Where the lead leaves a servo's case, the opening has to be closed and the lead kept from chafing. The lead is a flat ribbon of three cores, 4.8 × 1.6 mm.

Origin: the lead's axis at the case's outer end face, x outward, z up. The opening is a notch in the lower cover, 6.6 mm wide, from z = −1.55 to 1.55, through a wall 1.2 mm thick. The part above closes it at z = 1.55 when the case is screwed together. That part's wall is also 1.2 mm thick and free behind. A circuit board lies inside, its underside at z = 2.55.

Outside, the lead runs in a slot 10 mm wide. The user will tug and bend it. Dust should stay out, but watertightness is not asked. Oil and grease may reach the part. 20,000 a year.

Grease inside the case decides for NBR, moulded in one piece around a flat core that forms the passage.

The passage is 4.6 × 1.4 mm, 0.2 mm tighter than the lead each way. The neck is 3.5 mm high in an opening of 3.1 mm, so closing the case squeezes it by 0.4 mm onto the ribbon. How much pull that holds is to be tested.

Flanges 1 mm thick and 8 mm wide lie on both sides of the wall and overlap the notch by 0.7 mm a side. The inner one also rises 0.7 mm behind the wall above, so a tug pulls on both case parts. It stays 0.3 mm below the board.

Outside, a 2.5 mm tail spreads the bend of the lead, so that it does not kink at the case's edge.

CAD program (OpenSCAD, mm):

```openscad
// Grommet. Its origin lies on the lead's axis, in the outer face of the case. Closing the case squeezes its neck onto the lead

$fn = 96;
eps = 0.01;

Z_SEAM_LOW = 4.3;
WALL = 1.2;
CORE_D = 1.6;
NOTCH_W = 6.6;
GROMMET_W = 8;
GROMMET_FLANGE = 1;
GROMMET_TAIL = 2.5;
GROMMET_R = 0.4;
GROMMET_SQUEEZE = 0.4;
GROMMET_HOOK = 0.7;
PASSAGE = [3 * CORE_D - 0.2, CORE_D - 0.2];  // the passage is tight on the lead

height = Z_SEAM_LOW - WALL;

module rounded_rectangle(w, h, r) {
    hull()
        for (x = [-1, 1], y = [-1, 1])
            translate([x * (w / 2 - r), y * (h / 2 - r)])
                circle(r);
}

module slot(size) {
    hull()
        for (x = [-1, 1])
            translate([x * (size[0] - size[1]) / 2, 0])
                circle(d = size[1]);
}

module flange(x, hook) {
    translate([x, 0, -height / 2])
        linear_extrude(height + hook)
            rounded_rectangle(GROMMET_FLANGE, GROMMET_W, GROMMET_R);
}

difference() {
    union() {
        // the inner flange hooks behind the wall above the notch
        flange(-WALL - 0.05 - GROMMET_FLANGE / 2, GROMMET_HOOK);
        flange(GROMMET_FLANGE / 2, 0);

        // neck
        translate([-(WALL + 0.05) / 2, 0, 0])
            cube([WALL + 0.05, NOTCH_W, height + GROMMET_SQUEEZE], center = true);

        // tail
        translate([GROMMET_FLANGE - eps, 0, 0])
            rotate([90, 0, 90])
                linear_extrude(GROMMET_TAIL + eps)
                    rounded_rectangle(NOTCH_W, height - 0.02, 1.2);
    }

    // passage for the lead
    rotate([90, 0, 90])
        linear_extrude(4 * GROMMET_TAIL, center = true)
            slot(PASSAGE);
}
```
